This part carries a safety laser scanner in the corner of a mobile robot's base and must hold it level within 0.5°. Datum is the scanner's axis at the underside of its foot. The foot is 80 mm square, turned 45° to the robot, with M4 threads on a 60 mm square. The supporting wall stands 115 mm behind the axis and has two M5 threads, 12 and 56 mm toward the robot's middle and 21 mm below the foot. Covers pass 59 mm in front of the axis and 57 mm to its outer side. The scanner weighs 0.5 kg, and a wheel striking a kerb raises its load to 13 N. A soft sponge ring on its shoulder is squeezed from 5 to 3.8 mm under the cover above, over about 1,100 mm², and presses it down. It is fitted from below and screwed on from the front. The yearly need is 300, for indoor use.

The scanner hangs well out from its wall, so stiffness matters more than strength. A folded angle of 3.04 mm 5052 does it in one piece: a flat plate under the foot and a flange 31 mm deep and 70 mm wide down the wall.

Taken as a 70 mm strip, the plate and flange tilt by about 0.2° under the scanner's 5 N. The sponge ring, taken at 5 kPa, adds about 6 N and brings this to about 0.5°, all that is allowed. In a kerb strike the bend sees (13 + 6) x 115/(70 x 3.04²/6) = 20 MPa.

The plate alone therefore doesn't keep the scanner level: a usual bend is true only to 0.5°, so the tilt can reach 1°, and the M5 screws' play in their 5.5 mm holes lets the plate turn by 0.5/44, or 0.65°, on the wall. So the scanner is levelled as it is fitted, with the sponge squeezed and a digital level on its top, zeroed on the robot's base. M4 shim washers go between plate and foot: 0.3 mm at the rear screw, up to 1.8 mm at the front screw and midway between these, up to 1.05 mm, at the two beside the axis. Over the 85 mm from front to rear screw they take up (1.8 - 0.3)/85, or 1°. The rear washer keeps the foot's rear corner, 14 mm behind its screw and 0.25 mm lower at this tilt, off the plate. The fitter then turns the plate level sideways within its play and tightens the M5 screws. Washers chosen to 0.1 mm and a level true to 0.1° leave less than 0.2°. M4 x 10 screws still reach 5.2 mm into the foot. The washers lift the axis by up to 1.05 mm, less than the 1.7 mm by which such a bend (1 mm) and the sag (0.7 mm) lower it, so they don't squeeze the sponge harder than planned.

The outline follows the turned foot, with its corners rounded to 6 mm. That supports all four screws and keeps the tips about 3 mm or more from the covers, where a plain rectangle round the foot would run into the rounded corner of the base. The holes are plain clearance holes, as both neighbours have threads. Tumbling takes the laser's edge off for the fitter's hands.

CAD program (CadQuery, mm):

```python
"""Scanner plate, drawn in its place on the robot: the origin is the floor under the robot's middle, z points up, and the covers in front of the scanner lie toward -y.
The brief's datum, the scanner's axis at the underside of its foot, is at (217, -238, 215)."""

import math
import cadquery as cq

THICK = 3.04
BEND_R = 3.5
BULKHEAD_Y = 120
SCANNER_X, SCANNER_Y, SCANNER_Z, SCANNER_TURN = 217, -238, 215, 45
SCANNER_W = 80
SCANNER_PITCH = 60
HANGER_X = 183
HANGER_W = 70
HANGER_DROP = 31
CLEAR = {3: 3.4, 4: 4.5, 5: 5.5, 6: 6.6, 8: 9, 10: 11}

web = -BULKHEAD_Y - THICK
tip = SCANNER_W * math.cos(math.radians(SCANNER_TURN))
x0, x1 = HANGER_X - HANGER_W / 2, HANGER_X + HANGER_W / 2

outline = [
    (x0, web - 20),
    (x0, SCANNER_Y - tip + SCANNER_X - x0),
    (SCANNER_X, SCANNER_Y - tip),
    (SCANNER_X + tip, SCANNER_Y),
    (x1, SCANNER_Y + tip + SCANNER_X - x1),
    (x1, web - 20),
]
plate = (
    cq.Workplane("XY", origin=(0, 0, SCANNER_Z - THICK))
    .placeSketch(cq.Sketch().polygon(outline + outline[:1]).vertices().fillet(6))
    .extrude(THICK)
)

# A folded strip: the web against the bulkhead, the flange in the plate
outer = BEND_R + THICK
hanger = (
    cq.Workplane("YZ", origin=(x0, 0, 0))
    .moveTo(web, SCANNER_Z - HANGER_DROP)
    .lineTo(web, SCANNER_Z - outer)
    .tangentArcPoint((-outer, outer))
    .lineTo(web - 30, SCANNER_Z)
    .lineTo(web - 30, SCANNER_Z - THICK)
    .lineTo(web - outer, SCANNER_Z - THICK)
    .tangentArcPoint((BEND_R, -BEND_R))
    .lineTo(web - THICK, SCANNER_Z - HANGER_DROP)
    .close()
    .extrude(HANGER_W)
)

# shim washers between plate and foot level the scanner from front to rear
scanner_holes = (
    cq.Workplane("XY", origin=(SCANNER_X, SCANNER_Y, SCANNER_Z - THICK - 0.5))
    .transformed(rotate=(0, 0, SCANNER_TURN))
    .rarray(SCANNER_PITCH, SCANNER_PITCH, 2, 2)
    .circle(CLEAR[4] / 2)
    .extrude(12)
)

# within their play the plate is turned level sideways, before the screws are tightened
hanger_holes = (
    cq.Workplane("XZ", origin=(HANGER_X, -BULKHEAD_Y, SCANNER_Z - 21))
    .pushPoints([(-22, 0), (22, 0)])
    .circle(CLEAR[5] / 2)
    .extrude(12)
)

result = plate.union(hanger).cut(scanner_holes).cut(hanger_holes)
```
